When the robot's lid shuts, something has to close the bin from above, hide the lid's metal frame from the food and press on the seal. That is this part. Heights count from the bin's flange.

The frame's underside is flat, 40.2 mm up. It measures 396 × 560 mm outside, with corners rounded to 10 mm and an opening of 366 × 502 mm. The liner hangs from it on a bead of elastic adhesive, 7 mm wide and 1 mm thick, laid just inside the frame's outer edge. Nothing may stand out beyond the frame. The seal is a foam ring on the bin's flange, 356 × 492 mm inside and 9 mm wide. It is 8 mm high when free and should be pressed to 5.5 mm, which takes about 50 N. The frame is aluminium. -10 to 40 °C outdoors, more in the sun; wiped daily. 500 a year.

The seal lies 34 mm below the adhesive, so a flat sheet would need a separate skirt. A shallow pan does both jobs in one piece, and vacuum forming makes it from 2 mm ABS.

Its depth follows from the stack: 40.2 - 1 - 5.5 = 33.7 mm. The floor then lands on the foam all the way round. The pan is 382 × 524 mm at the top with walls leaning 3 degrees, which leaves the floor wide enough to cover nearly all of the seal. The edge round the floor has only a 4 mm radius, because a larger one would take flat width away from the seal.

The flange matches the frame at 396 × 560 mm. At the sides that leaves 7 mm, exactly the bead. ABS grows more than aluminium: over half the length and 40 K, about 280 × 67e-6 × 40 = 0.75 mm. The elastic bead takes that up, so the liner has no screw holes.

The flange's corners are rounded to 10 mm like the frame's. Square ones would stand out up to 10 × (√2 - 1) = 4.1 mm beyond it.

The part in build123d (millimetres):

```python
"""Lid liner. z = 0 is the floor under the robot, and the bin's flange lies at z = 580; the liner's middle is at y = -22."""

from build123d import *

SHELL_T = 2.5
DECK_Z = 575
LID_TOP = 626
FLOOR_Z = DECK_Z + SHELL_T
TUB_Y, TUB_SIZE, TUB_R, TUB_DEPTH, TUB_DRAFT, TUB_T, TUB_FLANGE = -22, (360, 496), 45, 265, 3, 2.5, (396, 560)
SEAL_FITTED = 5.5
LINER_T = 2
SHEET = 2.28
LID_BOND = 1
LID_FRAME_Z = LID_TOP - SHELL_T - LID_BOND - SHEET
LID_FRAME_R = 10  # corners of the lid's frame, and of the flange under it


def basin(size, top, depth, radius, foot, inset):
    """The drafted block of a formed tray, inset from its outside."""
    with BuildPart() as block:
        with BuildSketch(Plane.XY.offset(top)):
            with Locations((0, TUB_Y)):
                RectangleRounded(size[0] - 2 * inset, size[1] - 2 * inset, radius - inset)
        extrude(amount=inset - depth, taper=TUB_DRAFT)
        fillet(block.edges().group_by(Axis.Z)[0], foot - inset)
    return block.part


TUB = dict(size=TUB_SIZE, top=FLOOR_Z + TUB_T, depth=TUB_DEPTH, radius=TUB_R, foot=25)
LINER = dict(size=(TUB_FLANGE[0] - 14, TUB_SIZE[1] + 28), top=LID_FRAME_Z - LID_BOND, depth=LID_FRAME_Z - LID_BOND - TUB["top"] - SEAL_FITTED, radius=TUB_R + 10, foot=4)
shape = LINER
wall = LINER_T

with BuildPart() as formed:
    add(basin(**shape, inset=0))
    with BuildSketch(Plane.XY.offset(shape["top"])):
        with Locations((0, TUB_Y)):
            RectangleRounded(*TUB_FLANGE, LID_FRAME_R)
    extrude(amount=-wall)
    fillet(formed.faces().filter_by(Plane.XY).sort_by(Axis.Z)[1].inner_wires()[0].edges(), 0.8 * wall)
    add(basin(**shape, inset=wall), mode=Mode.SUBTRACT)

result = formed.part
```
